Four 18 kg battery modules slide out through this frame. Datum: x from centre, y from the case's rear, z from its underside.

- Front face y 635. Floor and cover (outer faces z 0, 130) end at y 615, their side flanges at y 578; side panels' inner faces x ±214.8.
- Modules: 95 wide, z 5.7 to 121.7, centres x ±57.5 and ±157.5, on 1.2 mm tongues.
- Above each centre a connector, 37 wide, z 111.8 to 124.8, passes forward.
- A catch, 11 wide, 34 from each centre, reaches z 127 and must strike the frame.
- Bezel hooks need corner notches outside x 209.2, 8 deep, z 16 to 36 and 94 to 114.
- M4 threads: x 0, z 16 and 114; sides y 592 and 616, z 45 and 85.
- Neighbours' 3.3 mm holes: roof guides, centres ±23, y 623; divider, x 0, z 30, 65, 100, and below at y 623; sides y 590, z 14.5, 115.5.
- 4,000 yearly.

One folded sheet of 1.2 mm DC01, turret punched and powder coated, makes the frame. Its top and bottom flanges are 20 mm deep and meet floor and cover edge to edge. Its side flanges run back to y 580, far enough to hold the clinch nuts at the sides.

Two windows, x 8.5 to 206.5, each pass two modules with 1.5 mm at either side. The sill at z 4.5 puts the tongues' upper faces level with the modules' undersides. The header's edge at z 124 clears the modules by 2.3 mm and catches the barb 3 mm deep.

That edge would foul the connectors, which reach z 124.8. So it rises to z 125 in lanes 44 mm wide over each module's centre; the catches lie outside these lanes. The 17 mm post between the windows takes the divider's rivets and both door threads.

CAD program (CadQuery, mm):

```python
"""Front frame."""

import cadquery as cq

WIDTH, HEIGHT, DEPTH, T = 432, 130, 635, 1.2
MID = HEIGHT / 2
INNER = WIDTH / 2 - T  # inside face of a side panel
FLAT = INNER - 2 * T  # where the bend of a side flange begins
SEAM = 615
PAN_FLANGE_Y = (30, 578)
RIVET_HOLE = 3.3
RIVET_HEAD = 5.8
M4_CLINCH = 5.4
RIVET_Z = (14.5, 115.5)
FRAME_RIVET_Y = 590
NOTCH_X, NOTCH_DEPTH, NOTCH_Z = 209.2, 8, (29, 49)  # corner notches for the bezel, from mid height
POST, WINDOW_X, HEADER, DOOR_NUT, POST_RIVET_Z = 17, 206.5, 124, 49, 35
BAY_X = (157.5, 57.5, -57.5, -157.5)
RIB = (186, 16, 6, 3.3)
BAY_Z = 2 * T + RIB[3]
SILL = BAY_Z - T  # the tongues under the modules lie on it
GUIDE_RIVET_X = (-23, 23)
GUIDE_RIVET_Y = 623
PLUG_LANE = (44, 125)
EAR_SCREWS = [(y, z) for y in (592, 616) for z in (MID - 20, MID + 20)]
SIDES = (1, -1)

FRAME_SIDE_RIVETS = [(FRAME_RIVET_Y, z) for z in RIVET_Z]
HEADER_RIVETS = [(x + u, GUIDE_RIVET_Y) for x in BAY_X for u in GUIDE_RIVET_X]
POST_RIVETS = [(MID + k * POST_RIVET_Z, 0) for k in (-1, 0, 1)]
DOOR_NUTS = [(MID + s * DOOR_NUT, 0) for s in SIDES]


def block(x, y, z):
    """A box between the given limits."""
    return (
        cq.Workplane("XY")
        .box(abs(x[1] - x[0]), abs(y[1] - y[0]), abs(z[1] - z[0]))
        .translate((sum(x) / 2, sum(y) / 2, sum(z) / 2))
    )


def folded(axis, outer, inner):
    """Sheet that runs along an axis, folded at radius T to a U that is open to the rear."""
    bends = f"|{axis} and >Y"
    return outer.edges(bends).fillet(2 * T).cut(inner.edges(bends).fillet(T))


frame = folded(
    "X",
    block((-FLAT, FLAT), (SEAM, DEPTH), (0, HEIGHT)),
    block((-FLAT, FLAT), (SEAM, DEPTH - T), (T, HEIGHT - T)),
).union(
    folded(
        "Z",
        block((-INNER, INNER), (PAN_FLANGE_Y[1] + 2, DEPTH), (2 * T, HEIGHT - 2 * T)),
        block((T - INNER, INNER - T), (PAN_FLANGE_Y[1] + 2, DEPTH - T), (2 * T, HEIGHT - 2 * T)),
    )
)

for side in SIDES:
    frame = frame.cut(block((side * POST / 2, side * WINDOW_X), (SEAM, DEPTH), (SILL, HEADER)))
    for s in SIDES:
        frame = frame.cut(
            block((side * NOTCH_X, side * WIDTH), (DEPTH - NOTCH_DEPTH, DEPTH), [MID + s * z for z in NOTCH_Z])
        )
for x in BAY_X:
    frame = frame.cut(block((x - PLUG_LANE[0] / 2, x + PLUG_LANE[0] / 2), (SEAM, DEPTH), (MID, PLUG_LANE[1])))

top = cq.Workplane("XY", origin=(0, 0, HEIGHT))
bottom = cq.Workplane("YX")
front = cq.Workplane("ZX", origin=(0, DEPTH, 0))
side_panel = cq.Workplane("YZ", origin=(WIDTH / 2, 0, 0))

result = (
    frame.copyWorkplane(top)
    .pushPoints(HEADER_RIVETS)
    .cskHole(RIVET_HOLE, RIVET_HEAD, 120, 2 * T)
    .copyWorkplane(front)
    .pushPoints(POST_RIVETS)
    .cskHole(RIVET_HOLE, RIVET_HEAD, 120, 2 * T)
    .copyWorkplane(bottom)
    .pushPoints([(GUIDE_RIVET_Y, 0)])
    .cskHole(RIVET_HOLE, RIVET_HEAD, 120, 2 * T)
    .copyWorkplane(side_panel)
    .pushPoints(FRAME_SIDE_RIVETS)
    .hole(RIVET_HOLE, WIDTH)
    .copyWorkplane(side_panel)
    .pushPoints(EAR_SCREWS)
    .hole(M4_CLINCH, WIDTH)
    .copyWorkplane(front)
    .pushPoints(DOOR_NUTS)
    .hole(M4_CLINCH, 4)
)
```
